This is the long outer skin on the left of a machine bed, which people walk past and brush with hands and clothes. It hangs on five ribs of 10 mm plate, 760, 1500, 2240, 2980 and 3720 mm from the bed's front edge. Each rib is 506 mm high, from 152 to 658 mm above the floor, with its outer edge 1098 mm from the bed's middle and 5 mm corners. Ribs have threads in their upper ends 1054 mm from the middle, and in their lower ends 1079 mm from it. Corner skins end at 340 and begin again at 4005 mm. A trim rail stands on the panel and shares its upper fixings. The side beam's face is 1060 mm from the middle. Indoors, with metal dust. 300 a year.

At 300 a year a skin like this is laser-cut and folded, with no tools of its own. I use 2 mm DC01, which folds cleanly and takes powder coat well.

It is a channel, 510 mm high and 3,663 mm long, which leaves 1 mm to each corner skin. The flanges stiffen the long edges and carry the fixings. The upper one is 56 mm wide, because the ribs' threads lie 46 mm in and the trim rail needs a seat. The lower one is 32 mm wide, for threads 21 mm in, and stops 8 mm short of the side beam's face. The inside bend radius is 4 mm, so the ribs' 5 mm corners don't touch it.

Five 5.5 mm holes in each flange take M5 screws from above and below, and the visible face stays plain. People touch the long edges, so these get a 0.3 mm chamfer before coating. The cut edges at both ends get the same 0.3 mm chamfer, on both faces of the sheet, because hands brush them at the seams and grip them when the panel is hung. Without it, 498 mm of sharp upright edge would stand in the visible face at each seam. The corner skins' edges across the seams meet the same hands, so I ask their designer for the same 0.3 mm there. At about 34 kg, two people hang it on the ribs.

The model, in build123d:

```python
"""Left side panel."""

import math
from collections import namedtuple
from itertools import pairwise
from build123d import *

X, Y, Z = Vector(1, 0, 0), Vector(0, 1, 0), Vector(0, 0, 1)
CUT = Mode.SUBTRACT
CLEARANCE = {3: 3.4, 4: 4.5, 5: 5.5, 6: 6.6, 8: 9, 10: 11}
Screws = namedtuple("Screws", "kind d length grip way points")


def grid(xs, ys, zs):
    return [(x, y, z) for x in xs for y in ys for z in zs]


def pair(half, middle=0):
    return [middle - half, middle + half]


def row(count, pitch, middle=0):
    return [middle + (k - (count - 1) / 2) * pitch for k in range(count)]


HALF = 1100
SKIRT_Z = 150
PANEL_Z = 660
SKIN, STOUT, LONG_R = 2, 3, 4  # sheet thicknesses; the inside radius of bends that run the bed's length
EDGE_BREAK, LONG_EDGE = 0.3, 400  # on the sheet edges that a hand grips or runs along
FRONT_CORNER_Y, REAR_CORNER_Y, SEAM = 340, 4005, 1
FLANGE_X = 1044
RETURN = 32
SKIN_SCREW_X = 1054
SKIRT_SCREW_X = 1079
NOTCH_Y, NOTCH_Z = 480, 303
TRAY_Z = (360, 458)
PORT_Y = row(3, 60, 3620)
PORT_Z = 425
BED_Y = 2240  # the side beams, feet and ribs are symmetric about it
RIB_Y = row(5, 740, BED_Y)
Opening = namedtuple("Opening", "w h r wall")
TRAY_WINDOW = Opening(174, 50, 8, 2 * SKIN)
TRAY_WINDOW_AT = Plane((HALF + SKIN, PORT_Y[1] - 1, PORT_Z - 2), Y, X)
RAIL_FIXINGS = Screws("Button", 5, 12, 2 * SKIN, Z, grid([SKIN_SCREW_X], RIB_Y, [PANEL_Z + SKIN]))
SKIRT_SCREWS = Screws("Button", 5, 10, SKIN, -Z, grid([SKIRT_SCREW_X], RIB_Y, [SKIRT_Z]))
TRAY_SCREWS = Screws("Button", 5, 16, 2 * SKIN, X, grid([HALF + SKIN], RIB_Y, [TRAY_Z[1] - 12]))
WAYS = {"X": X, "Y": Y, "Z": Z}


def across(axis, at=0):
    """The sketch plane across an axis. Its coordinates are y, z for X; x, z for Y; x, y for Z."""
    return {"X": Plane.YZ.offset(at), "Y": Plane.XZ.offset(-at), "Z": Plane.XY.offset(at)}[axis]


def outline(points):
    """A face through the points; a third number rounds that corner."""
    corners, marks = [Vector(p[0], p[1]) for p in points], []
    for k, (p, at) in enumerate(zip(points, corners)):
        a, b = (corners[k - 1] - at).normalized(), (corners[(k + 1) % len(corners)] - at).normalized()
        r, half = p[2] if len(p) > 2 else 0, math.radians(a.get_angle(b)) / 2
        marks.append((at + a * (r / math.tan(half)), at + (a + b).normalized() * (r / math.sin(half) - r), at + b * (r / math.tan(half))) if r else (at,))
    arcs = [Edge.make_three_point_arc(*m) for m in marks if len(m) == 3]
    lines = [Edge.make_line(m[-1], n[0]) for m, n in pairwise([*marks, marks[0]]) if (m[-1] - n[0]).length > 1e-6]
    return Face(Wire(lines + arcs))


def prism(axis, points, span, mode=Mode.ADD):
    """An outline across an axis, extruded over a span."""
    return extrude(across(axis, min(span)) * outline(points), amount=abs(span[1] - span[0]), dir=WAYS[axis], mode=mode)


def rect(us, vs, r=0):
    return [(us[0], vs[0], r), (us[1], vs[0], r), (us[1], vs[1], r), (us[0], vs[1], r)]


def windows(axis, outlines, span):
    return extrude([across(axis, min(span)) * outline(o) for o in outlines], amount=abs(span[1] - span[0]), dir=WAYS[axis], mode=CUT)


def rounds(d, points, way, length, mode=Mode.ADD):
    """Bosses or pins that start at the points."""
    return add([Solid.make_cylinder(d / 2, length, Plane(p, z_dir=way)) for p in points], mode=mode)


def holes(d, points, way, depth):
    return rounds(d, points, way, depth, CUT)


def fold(axis, line, span, t=SKIN, r=None):
    """Sheet that is bent about an axis. The line is one of its faces, with the metal on the left; a third number is an inside radius."""
    face = [Vector(p[0], p[1]) for p in line]
    left = [(b - a).normalized().rotate(Axis.Z, 90) for a, b in pairwise(face)]
    front, back = [], []
    for p, at, m, n in zip(line, face, [left[0], *left], [*left, left[-1]]):
        inside, turn, far = p[2] if len(p) > 2 else r or t, m.cross(n).Z, at + (m + n) * (t / (1 + m.dot(n)))
        bent = abs(turn) > 1e-6
        front.append((at.X, at.Y, bent * (inside + t * (turn > 0))))
        back.append((far.X, far.Y, bent * (inside + t * (turn < 0))))
    return prism(axis, front + back[::-1], span)


def clear(*patterns):
    """Clearance holes, countersunk for flat heads."""
    for s in patterns:
        holes(CLEARANCE[s.d], s.points, -s.way, s.grip)
        if s.kind == "Flat":
            add([Solid.make_cone(1.12 * s.d, s.d / 2, 0.62 * s.d, Plane(p, z_dir=-s.way)) for p in s.points], mode=CUT)


def opening_outline(size, more=0):
    return outline(rect(pair(size.w / 2 + more), pair(size.h / 2 + more), size.r + more))


def openings(size, *planes):
    for plane in planes:
        extrude(plane * opening_outline(size), amount=size.wall, dir=-plane.z_dir, mode=CUT)


def mouths(sheet, centres):
    """Face and outline, on both sides of a sheet, of the openings about these points."""
    return [(face, wire) for face in sheet.faces() for wire in face.inner_wires() if any((wire.bounding_box().center() - Vector(c)).length < 2 * STOUT for c in centres)]


def left_hand(right):
    with BuildPart() as part:
        add(right)
        mirror(about=Plane.YZ, mode=Mode.REPLACE)
    return part.part


def side_channel(zs, ys, lower, upper, r=SKIN):
    """A web on the right side of the bed with flanges that reach in to lower and upper."""
    fold("Y", [(lower, zs[0]), (HALF, zs[0]), (HALF, zs[1]), (upper, zs[1])], ys, SKIN, r)


PANEL_Y = (FRONT_CORNER_Y + SEAM, REAR_CORNER_Y - SEAM)


def side_panel(right):
    with BuildPart() as part:
        side_channel((SKIRT_Z, PANEL_Z), PANEL_Y, HALF - RETURN, FLANGE_X, LONG_R)
        clear(RAIL_FIXINGS, SKIRT_SCREWS)
        if right:
            windows("X", [rect((FRONT_CORNER_Y - 10, NOTCH_Y), (SKIRT_Z - 10, NOTCH_Z), 4)], (FLANGE_X, HALF))
            clear(TRAY_SCREWS)
            openings(TRAY_WINDOW, TRAY_WINDOW_AT)
    return part.part


sheet = left_hand(side_panel(False))
t = SKIN
hand_holes = ()

with BuildPart() as part:
    add(sheet)
    cut_faces = part.faces().filter_by(lambda face: face.area < t * face.outer_wire().length / 2)
    long_edges = cut_faces.edges().filter_by(lambda edge: edge.length > LONG_EDGE).filter_by(Axis.Z, reverse=True)
    end_edges = cut_faces.filter_by(Axis.Y).edges().filter_by(lambda edge: edge.length > 2 * t)  # all but the short ones across the sheet's thickness
    chamfer([*long_edges, *end_edges, *(edge for _, wire in mouths(part.part, hand_holes) for edge in wire.edges())], EDGE_BREAK)

result = part.part
```
